- Carries the 19.5 kg battery of a mobile robot above its steel chassis plate. Datum: the plate's top, under the battery's centre; +y is rearward.
- The battery slides in from the rear over a sill whose top is 46 mm above the plate.
- Its base flange is 200 mm wide, 310 long and 4 thick. At the front, slots take 7 mm shoulder screws with M5 threads at x = ±80, y = -145. At the rear, two holes take M6 screws at x = ±80, y = +145.
- The plate offers M6 threads at x = ±135, y = ±135.
- A 20 mm thick rocking beam, centred on y = +95, rises through the plate on both sides, from |x| = 128 outward. It must stay free.
- Stops at up to 1.5 m/s²; indoor, dry.
- 150 a year.

The battery has to clear a 46 mm sill, so I set its seat at 48 mm. A hat section does this in one piece: a 240 mm crown under the battery and two brims that reach out to the plate's threads at ±135.

It is laser-cut from 6 mm 5052, which bends well at a 9 mm inside radius. Strength doesn't set the thickness: 191 N spread over the crown gives about 3 MPa. The threads do, since 6 mm gives the M6 screws one diameter of engagement. They are drilled and tapped after bending, so the bends' tolerance doesn't move them. The brims' four 6.6 mm holes are drilled then too: their edges lie only 2.7 mm from the bends, which would pull laser-cut holes out of shape and out of line with the plate's threads.

The rocking beam would strike the brims, so a 30 mm wide notch crosses both and runs 20 mm up the walls. That leaves 5 mm on each side of the beam. The notch ends 25 mm short of the rear screws' centres, so they keep sound metal round them. The tray is 310 mm long, like the battery's flange.

The part in CadQuery (millimetres):

```python
"""Battery tray. z = 0 is the floor, 98 below the chassis plate's top; x and y start under the battery's centre."""

import cadquery as cq

CLEAR = {3: 3.4, 4: 4.5, 5: 5.5, 6: 6.6, 8: 9, 10: 11}
SKIN = 2
SLOT_Z = 100
BODY_Z = 140
PLATE_Z = SLOT_Z - SKIN
FLOOR_T = 4
LUG_T = 6
CASTER_Y = 290
BATTERY_Y = 195
BATTERY_EARS = (160, 290)
BATTERY_Z = BODY_Z + FLOOR_T + 2
TRAY, TRAY_SCREWS_AT = (240, 310), (135, 135)
ARM_T = 20
NECK_WAY = ARM_T + 10
TRAY_NOTCH_H = 20


def level(z):
    return cq.Workplane("XY", origin=(0, 0, z))


def pair(pitch, at=(0, 0)):
    return [(at[0] + s * pitch / 2, at[1]) for s in (-1, 1)]


BATTERY_TOES, BATTERY_HEELS = (pair(BATTERY_EARS[0], (0, s * BATTERY_EARS[1] / 2)) for s in (-1, 1))


def hat(width, edge, foot, top, t, r, length):
    """A hat section: its crown is width across, and its brims reach out to edge."""
    outer, inner = width / 2, width / 2 - t
    right = [(inner, top - t), (inner, foot), (edge, foot), (edge, foot + t), (outer, foot + t), (outer, top)]
    left = [(-x, z) for x, z in reversed(right)]
    body = cq.Workplane("XZ").polyline(right + left).close().extrude(length / 2, both=True)

    def bends(*corners):
        """The long edges at these corners of the section, on both sides."""
        return lambda e: any(
            abs(abs(e.Center().x) - x) < 0.01 and abs(e.Center().z - z) < 0.01 for x, z in corners
        )

    body = body.edges("|Y").filter(bends((outer, foot + t), (inner, top - t))).fillet(r)
    return body.edges("|Y").filter(bends((inner, foot), (outer, top))).fillet(r + t)


part = hat(TRAY[0], TRAY_SCREWS_AT[0] + 12, PLATE_Z, BATTERY_Z, LUG_T, 1.5 * LUG_T, TRAY[1])

# the caster beam's necks rise through both brims
part = part.cut(
    level(PLATE_Z)
    .center(0, CASTER_Y - BATTERY_Y)
    .rect(2 * TRAY[0], NECK_WAY)
    .extrude(TRAY_NOTCH_H)
)

result = (
    part.copyWorkplane(level(PLATE_Z + LUG_T))
    .rarray(2 * TRAY_SCREWS_AT[0], 2 * TRAY_SCREWS_AT[1], 2, 2)
    .hole(CLEAR[6], LUG_T)
    .copyWorkplane(level(BATTERY_Z))
    .pushPoints(BATTERY_TOES)
    .hole(5, LUG_T)
    .copyWorkplane(level(BATTERY_Z))
    .pushPoints(BATTERY_HEELS)
    .hole(6, LUG_T)
)
```
